I need a small support for the ends of the sheet covers at the robot's foot. It stands on the steel foot plate, directly inside the cover's end flange, and takes two M5 × 10 button-head screws that come in horizontally through the 2 mm sheet.

Measured from the column's side wall and the foot plate's top, the screws lie 13 mm out and 12 and 75 mm up. The cover's lid is 93 mm up on its underside, and its outer flange is 48 mm out. Nobody can reach behind the post once the cover is on. Assume a knock of 300 N on the upper screw, square to the cover's end. Each robot has four, so 480 a year.

A piece of 16 × 10 mm flat bar, sawn to 85 mm and welded upright on the foot plate, is enough. Mild steel suits the weld.

The broad face lies against the cover's flange. The screws reach 8 mm past the sheet, so a 10 mm thick bar takes all of that in its thread, and no nut is needed behind it. Both M5 holes go right through and are tapped after welding and painting, so heat and paint don't spoil the threads.

The 16 mm width leaves 5.5 mm of steel on each side of a screw. At 85 mm the post ends 10 mm above the upper screw and 8 mm below the lid. A 300 N knock stresses the post most at the lower screw hole: 300 × 63 = 18.9 N m, or 103 MPa in the 11 mm of width that remain.

CAD program (FreeCAD, mm):

```python
"""Cover post. The origin is the middle of its foot, on the foot plate's top and 13 mm out from the column's side wall."""

import FreeCAD as App
import Part
from FreeCAD import Vector

POST = (16, 10, 85)
POST_ZS = (12, 75)

post = Part.makeBox(*POST, Vector(-POST[0] / 2, -POST[1] / 2, 0))
for z in POST_ZS:
    post = post.cut(Part.makeCylinder(5 / 2, 2 * POST[1], Vector(0, -POST[1], z), Vector(0, 1, 0)))

result = post
Part.show(result)
```
